The lower arm of a wafer lift rides on this driven carriage, 200 a year (mm; x sideways, y forward from the ball screw, z from mid-height); it weighs 150 N, 200 in front of its face at y 45, and fixes by M5 at ±72.5, ±70, a 6 mm pin at 72.5, 15 and a pin hole at -72.5, -15. A cover 130 wide fills y 39.5 to 43.5; behind, at y 30, sit four 27 wide guide blocks (centres ±50, ±57; M3, 20 x 15 apart), the nut housing (M4 at ±22, 34.5 and 65.5; 4 mm dowels at ±22, 50) and a sensor flag (M3 at ±4.5, -17.5); a pad's M3 stud enters the top at 0, 34. Below, two 16 wide bumpers at ±20, 30 on a 62 wide bar stop it at z -52.5 with about 2.6 kN; a jammed arm gives 1.26 kN.

The arm sits in front of a fixed cover and the guides lie behind it, so the carriage has to reach round. An 8 mm web passes 1.5 mm behind the cover, and a 10 mm wide lip on each side comes forward to y 45, 1.5 mm ahead of it. Screw heads are sunk into the web.

It is milled from aluminium 6061-T6, since the drive lifts its weight on every stroke. An edge 2 mm high lines up the left guide blocks. Spaced 114 mm apart in height, all four share a jam as 1.26 kN x 245 / 114 / 2 = 1.35 kN each.

The lowest arm screws lie below the level where the bumpers strike. The 155 mm square plate is therefore notched 68 mm wide and 25 mm high, and straddles the bar with 3 mm on each side. A ledge over the notch thickens the web to 16 mm, so the bumpers meet it with their whole faces.

CAD program (CadQuery, mm):

```python
"""Lower carriage."""

import cadquery as cq


def both(*points):
    """Each point and its mirror image in x."""
    return [(side * x, y) for x, y in points for side in (-1, 1)]


def symmetric(half):
    """A closed outline from its right half."""
    return half + [(-x, y) for x, y in reversed(half)]


PITCH = {2: 0.4, 3: 0.5, 4: 0.7, 5: 0.8, 6: 1, 8: 1.25, 12: 1}  # coarse, but for M12 x 1
CLEARANCE = {3: 3.4, 4: 4.5, 5: 5.5}
COUNTERBORE = {3: 6.5, 4: 8, 5: 9.5}
DOWEL_D, DOWEL_L = 4, 12
SUNK = {3: 3.3, 4: 4.5, 5: 5.5}  # depth of a counterbore
SEAT_Y = 17
DATUM_H = 2
RAIL_X = 50
BLOCK_W = 27
BLOCK_H = 13
BLOCK_HOLES = (20, 15)
BLOCK_SUNK = 3  # the screws' heads lie flush with the plate
PLATE_W, PLATE_T, PLATE_LIP_W, PLATE_LIP_H, PLATE_RIB_W, PLATE_RIB_H = 155, 8, 10, 7, 11.5, 4
PLATE_BACK = SEAT_Y + BLOCK_H
PLATE_FACE, RIB_Y = PLATE_BACK + PLATE_T, PLATE_BACK - PLATE_RIB_H
RIB_X, DATUM_X = PLATE_W / 2 - PLATE_RIB_W, -RAIL_X - BLOCK_W / 2
ARM_Y = PLATE_FACE + PLATE_LIP_H  # the face that takes the arm
UPPER_H = 100
UPPER_BLOCKS = 59
LOWER_H, LOWER_Z = 155, 135.5
LOWER_BLOCKS = UPPER_BLOCKS + LOWER_H - UPPER_H  # their centres lie 20.5 from the plate's ends, as on the 100 high carriage that takes the lift's upper arm
ARM_HOLE_X, ARM_HOLE_EDGE = 72.5, 7.5
PIN_D = 6
PIN_Z = 15
PIN_IN = 10
PIN_HOLES = [(-ARM_HOLE_X, PIN_Z), (ARM_HOLE_X, -PIN_Z)]  # as seen from the front
BUMPER_D = 16
NOTCH_X, NOTCH_R, NOTCH_TOP = 34, 5.5, 25 - LOWER_H / 2  # the lower carriage straddles the stop bar
STRIKER_X, STRIKER_Y, STRIKER_H = NOTCH_X - NOTCH_R, PLATE_BACK - BUMPER_D / 2, 12  # a ledge over the notch meets the bumpers with their whole face
REST_PAD_STUD = 6
LIFT_PAD = (0, PLATE_BACK + PLATE_T / 2)
HOUSING_TOP = 253
HOUSING_H = 90
NUT_Z = HOUSING_TOP - HOUSING_H
HOUSING_SCREWS, HOUSING_DOWELS, HOUSING_DOWEL_IN = both((22, 7), (22, 38)), both((22, 22.5)), 8
NUT_SEAT = NUT_Z - LOWER_Z
PAD_SCREWS, PAD_DOWELS = ([(x, NUT_SEAT + z) for x, z in points] for points in (HOUSING_SCREWS, HOUSING_DOWELS))
FLAG_Z = -17.5
FLAG_SCREWS = both((4.5, FLAG_Z))

BLOCK_SCREWS = both(*[
    (RAIL_X + u * BLOCK_HOLES[0] / 2, end * LOWER_BLOCKS / 2 + v * BLOCK_HOLES[1] / 2)
    for end in (-1, 1) for u in (-1, 1) for v in (-1, 1)
])
ARM_HOLES = both(*[(ARM_HOLE_X, side * (LOWER_H / 2 - ARM_HOLE_EDGE)) for side in (-1, 1)])


def front(y):
    """A workplane at y that looks to the front, with its y up and its x to the left."""
    return cq.Workplane(cq.Plane(origin=(0, y, 0), xDir=(-1, 0, 0), normal=(0, 1, 0)))


def tap(body, points, m, depth):
    """Blind tapped holes, drilled three pitches deeper than their thread."""
    body = body.pushPoints(points).hole(m - PITCH[m], depth + 3 * PITCH[m])
    return body.pushPoints(points).hole(m, depth)


def ream(body, points, d, depth):
    """Blind reamed holes, with chip room under the reamer."""
    body = body.pushPoints(points).hole(round(d - 0.2, 1), depth + 1)
    return body.pushPoints(points).hole(d, depth)


# A plate on four blocks, with lips that reach round the front cover
x = PLATE_W / 2
section = symmetric([
    (RIB_X, PLATE_BACK), (RIB_X, RIB_Y), (x, RIB_Y),
    (x, ARM_Y), (x - PLATE_LIP_W, ARM_Y), (x - PLATE_LIP_W, PLATE_FACE),
])
part = cq.Workplane("XY").polyline(section).close().extrude(LOWER_H / 2, both=True)

# the blocks' datum edge
datum = (
    cq.Workplane("XY")
    .box(DATUM_X + RIB_X, DATUM_H, LOWER_H, centered=(False, False, True))
    .translate((-RIB_X, PLATE_BACK - DATUM_H, 0))
)
striker = (
    cq.Workplane("XY")
    .box(2 * STRIKER_X, PLATE_BACK - STRIKER_Y, STRIKER_H, centered=(True, False, False))
    .translate((0, STRIKER_Y, NOTCH_TOP))
)
notch = (
    cq.Workplane("XY")
    .box(2 * NOTCH_X, ARM_Y, LOWER_H, centered=(True, False, False))
    .edges("|Y").edges(">Z").fillet(NOTCH_R)
    .translate((0, 0, NOTCH_TOP - LOWER_H))
)
part = part.union(datum).union(striker).cut(notch)

# Screws of the blocks and of the nut's housing
part = (
    part.copyWorkplane(front(PLATE_FACE))
    .pushPoints(BLOCK_SCREWS).cboreHole(CLEARANCE[3], COUNTERBORE[3], BLOCK_SUNK)
    .pushPoints(PAD_SCREWS).cboreHole(CLEARANCE[4], COUNTERBORE[4], SUNK[4])
)

# for the arm
part = (
    part.copyWorkplane(front(ARM_Y))
    .pushPoints(ARM_HOLES).hole(5 - PITCH[5], 12 + 3 * PITCH[5])
    .pushPoints(ARM_HOLES).cskHole(5, 7.6, 90, 12)
)
part = ream(part, PIN_HOLES, PIN_D, PIN_IN + 1)

# Dowels of the housing and screws of the flag, from the back
part = part.copyWorkplane(cq.Workplane("XZ", origin=(0, PLATE_BACK, 0)))
part = ream(part, PAD_DOWELS, DOWEL_D, DOWEL_L - HOUSING_DOWEL_IN + 0.5)
part = tap(part, FLAG_SCREWS, 3, 5)

# Lift pad, on top
part = part.copyWorkplane(cq.Workplane("XY", origin=(0, 0, LOWER_H / 2)))
part = tap(part, [LIFT_PAD], 3, REST_PAD_STUD + 1)

result = part
```
